In a hand screw press this fixed part turns the spindle's rotation into a 35 mm stroke. Heights are from the top face of the frame's barrel.

- Barrel: 28 mm socket, 12 mm deep, then an M27 x 2 thread down to -26.5 mm. The top face is 34 mm across.
- Spindle: steel, right-hand trapezoidal thread, six starts, pitch 7 mm, 30 degree profile, 18 mm outside and 14.5 mm at the root. At full stroke its thread ends at +6.5 mm and its collar comes down to +14.5 mm.
- Load: 8 kN upward at full stroke, with 73 N m clockwise.
- An M5 screw at -8 mm, with a 3.5 mm dog reaching to 11.4 mm from the axis, stops it backing out.
- A rubber buffer strikes its underside at -23 mm.
- It must come out for service.
- The shop's threading bars reach 38 mm.
- 2,000 a year.

Phosphor bronze runs well against a steel screw, and the part can be turned, bored and threaded from bar in one chucking. It is 35 mm long, inside the threading bar's reach.

At full stroke 27.5 mm of full thread is engaged: 8000 / (27.5 / 7 × 77.8) = 26 MPa on the flanks. The inner thread has 0.25 mm of radial clearance and about 0.17 mm of axial play.

The load is upward, so the flange only locates. The M27 x 2 thread below the spigot holds the nut, and the clockwise torque tightens it. A 3 mm relief behind that thread gives the tool room to run out.

The dog's hole is drilled through the barrel once the nut is tight, so the two always line up. A 4.2 mm hole in the flange takes a pin spanner. A 19 mm countersink keeps the inner thread's ends off the rubber.

The model, in FreeCAD:

```python
"""Nut."""

import FreeCAD as App
import Part
from FreeCAD import Vector
from math import copysign, cos, radians, sin, sqrt, tan

BARREL_TOP = 198
SOCKET_D, SOCKET_L = 28, 12
NUT_M = 27
LOCK_Z = 190
DOG_D = 3.5
DOG_L = 2.5
PITCH = 7
STARTS = 6
FLANK = 30
LEAD = PITCH * STARTS
NUT_BORE, NUT_ROOT_D = 15, 18.5
NUT_GAP = 3.1
FLANGE_H = 12
SPIGOT_D, SPIGOT_L, NUT_L, NUT_RELIEF_D, NUT_RELIEF_L = SOCKET_D - 0.2, SOCKET_L - 1, 23, 24, 3
NUT_SINK_D = 19  # keeps the thread's ends off the buffer
FLANGE = [(15.6, 0), (15.6, 4.2, 3), (15.6, 5.2), (16.1, 10.5, -5.5), (16.1, 11.5), (15.6, FLANGE_H)]
NUT_HOLES = [(DOG_D + 0.1, DOG_L + 0.2, SPIGOT_D / 2, LOCK_Z - BARREL_TOP, -1), (4.2, 3.5, 15, 7.5, 1)]
RAM_L = 98
POCKET_L = 13
THRUST_H = 3
BUFFER_H = 5
RAM_Z = BARREL_TOP - NUT_L - BUFFER_H - RAM_L  # the ram's lower end, above the frame's sole, with the press open
TIP_Z = RAM_Z + RAM_L - POCKET_L + THRUST_H


def turned(points):
    """The solid that an outline (r, z) or (r, z, radius of the arc that leads there, + anticlockwise) sweeps about z."""
    edges = []
    start = Vector(points[0][0], 0, points[0][1])
    for r, z, *arc in points[1:] + points[:1]:
        end = Vector(r, 0, z)
        if arc:
            chord = end - start
            sag = abs(arc[0]) - sqrt(arc[0] ** 2 - (chord.Length / 2) ** 2)
            right = Vector(chord.z, 0, -chord.x).normalize()
            middle = (start + end) * 0.5 + right * copysign(sag, arc[0])
            edges.append(Part.Arc(start, middle, end).toShape())
        else:
            edges.append(Part.makeLine(start, end))
        start = end
    return Part.Face(Part.Wire(edges)).revolve(Vector(0, 0, 0), Vector(0, 0, 1), 360)


def drilled(d, depth):
    """A plain blind hole, sunk from z = 0 toward -z, with the drill's point; it starts clear of a hollow face."""
    return turned([(0, 2), (0, -depth - d / 2 * tan(radians(31))), (d / 2, -depth), (d / 2, 2)])


def helical(inner_d, outer_d, width, start, length, middle):
    """A screw's body from z = start: its ridges are this wide at the crest, and one crosses +x at z = middle."""
    step, mid_d = 360 / STARTS, (inner_d + outer_d) / 2

    def half(d):
        return 180 * (width + (outer_d - d) * tan(radians(FLANK / 2))) / LEAD

    def at(d, angle):
        turn = radians(angle + 360 * (start - middle) / LEAD)
        return Vector(d / 2 * cos(turn), d / 2 * sin(turn), start)

    edges = []
    for a in range(0, 360, 360 // STARTS):
        points = [
            at(inner_d, a - half(inner_d)),
            at(mid_d, a - half(mid_d)), at(outer_d, a - half(outer_d)),
            at(outer_d, a), at(outer_d, a + half(outer_d)),
            at(mid_d, a + half(mid_d)), at(inner_d, a + half(inner_d)),
            at(inner_d, a + step / 2), at(inner_d, a + step - half(inner_d)),
        ]
        for i in range(0, 8, 2):
            edges.append(Part.Arc(*points[i:i + 3]).toShape())

    spine = Part.Wire([Part.makeLine(Vector(0, 0, start), Vector(0, 0, start + length))])
    helix = Part.makeHelix(LEAD, length, 1).translated(Vector(0, 0, start))
    sweep = Part.BRepOffsetAPI.MakePipeShell(spine)
    sweep.setAuxiliarySpine(helix, True, 0)
    sweep.add(Part.Wire(edges))
    sweep.build()
    sweep.makeSolid()
    return sweep.shape()


relief = -SPIGOT_L
nut = turned([
    (0, -NUT_L), (NUT_M / 2 - 1.5, -NUT_L), (NUT_M / 2, 1.5 - NUT_L), (NUT_M / 2, relief - NUT_RELIEF_L), (NUT_RELIEF_D / 2, relief - NUT_RELIEF_L),
    (NUT_RELIEF_D / 2, relief), (SPIGOT_D / 2, relief), (SPIGOT_D / 2, 0), *FLANGE, (0, FLANGE_H)])
nut = nut.cut(helical(NUT_BORE, NUT_ROOT_D, NUT_GAP, -NUT_L - 1, NUT_L + FLANGE_H + 2, TIP_Z - BARREL_TOP))
nut = nut.cut(turned([(0, -NUT_L), (NUT_SINK_D / 2, -NUT_L), (0, NUT_SINK_D / 2 - NUT_L)]))
for d, depth, r, z, side in NUT_HOLES:
    nut = nut.cut(drilled(d, depth).rotated(Vector(0, 0, 0), Vector(1, 0, 0), -90 * side).translated(Vector(0, side * r, z)))

result = nut
Part.show(result)
```
